Bolted joints on our paddock stand squeeze a hollow arm, and the arm needs support inside so that it isn't crushed. The arm is a 40 mm square aluminium box with 2 mm walls. Flat cheeks lie against its inboard and outboard faces, and an M6 bolt at 7 N m pulls them together with about 5.8 kN.

The inboard wall has a 7 mm hole and must stay that size. The outboard wall may be opened up to suit your part, and can be reached from outside for welding and dressing. Nothing may stand proud of either face, because the cheeks slide over them. Six joints in each stand make 12,000 a year.

The bolt's force needs a direct path from cheek to cheek. A tube round the bolt gives it: one end stands on the inside of the inboard wall, the other comes through the outboard wall and ends level with its face. That makes it 40 − 2 = 38 mm long.

I choose 12 mm tube with a 2.5 mm wall, which leaves a 7 mm bore for the M6 bolt. The area is 75 mm², so 5.8 kN gives 78 MPa. That is well below what 6061-T6 bears, and still below the roughly 95 MPa that is left beside a weld.

The outboard end is welded into the wall and dressed flush, so the cheek bears on it and the sleeve can't drop into the arm. Sawing to length is the only cut the piece needs, which matters at 12,000 a year.

The model, in FreeCAD:

```python
"""Sleeve."""

import FreeCAD as App
import Part
from FreeCAD import Vector

TUBE = 40
TUBE_WALL = 2
SLEEVE_D, SLEEVE_BORE, SLEEVE_L = 12, 7, TUBE - TUBE_WALL  # butts on the inner wall, so that the bolt can't crush the arm

outer = Part.makeCylinder(SLEEVE_D / 2, SLEEVE_L)
bore = Part.makeCylinder(SLEEVE_BORE / 2, SLEEVE_L)

result = outer.cut(bore)
Part.show(result)
```
